A small plastic box with lamp and electronics hangs on the side of a welding head's camera mount. Design what joins them.

Datum: the middle of the box's open side, which faces the mount. The box is 60 mm wide, 91 mm high and 78 mm deep, and this piece must close it. It takes four 2.9 mm tapping screws, at ±23 mm across and at heights 0 and 38 mm.

The mount's flat face reaches up to −15 mm and has two M4 threads at ±10 mm, height −35. Above it, 12 mm from that face's plane, stands a camera 32 mm wide. The head itself begins at −65 mm. Four leads of 3 to 4 mm enter the box near height 25.

An operator may knock the box's outer end with 50 N. One per machine, 200 a year.

Both neighbours are flat and face each other, so a flat plate does it. It is laser cut from 4 mm 5052-H32 and needs no bend.

At 60 x 97 mm it covers the whole open side, and runs 5 mm below the box. The two M4 screws go in first, and their heads end up inside the box. The four tapping screws then come from the mount's side: at ±23 mm a driver passes beside the camera, and height 0 is 15 mm above the mount's edge.

A knock of 50 N, 82 mm out, bends the plate where it leaves the mount: 50 x 82 = 4,100 N·mm on a section modulus of 60 x 4² / 6 = 160 mm³. That is 26 MPa, or 30 MPa across the two M4 holes, far below yield.

An 18 mm hole at height 25 lets the four leads through. Left as the laser cuts them, its rims would be sharp and chafe the leads as the head moves, so a countersink gives both a 0.5 mm chamfer.

CAD program (CadQuery, mm):

```python
"""Box bracket. x across the head, y up from the box's middle, z from the mount's face toward the box, whose open side is at z = 4."""

import cadquery as cq

SIDES = (-1, 1)
CLEAR = {3: 3.4, 4: 4.5, 5: 5.5, 6: 6.6, 8: 9}
LEAD_IN = 0.5
BOX_SIZE = (78, 60, 91)
BOX_BRACKET_T = 4
BOX_SCREWS, BRACKET_HOLES = [(i * 23, z) for i in SIDES for z in (0, 38)], [(i * 10, -35) for i in SIDES]

bracket = (
    cq.Workplane("XY", origin=(0, -2, 0))
    .box(BOX_SIZE[1], BOX_SIZE[2] + 6, BOX_BRACKET_T, centered=(True, True, False))
    .edges("|Z")
    .fillet(3)
    .faces(">Z")
    .workplane(origin=(0, 0, 0))
    .tag("face")
    .pushPoints(BRACKET_HOLES)
    .hole(CLEAR[4])
    .workplaneFromTagged("face")
    .pushPoints(BOX_SCREWS)
    .hole(CLEAR[3])
    .workplaneFromTagged("face")
    .pushPoints([(0, 25)])
    .hole(18)  # leads; both rims are chamfered, so as not to chafe them
    .edges(cq.selectors.BoxSelector((-10, 15, -1), (10, 35, BOX_BRACKET_T + 1), boundingbox=True))
    .edges("%CIRCLE")
    .chamfer(LEAD_IN)
)

result = bracket
```
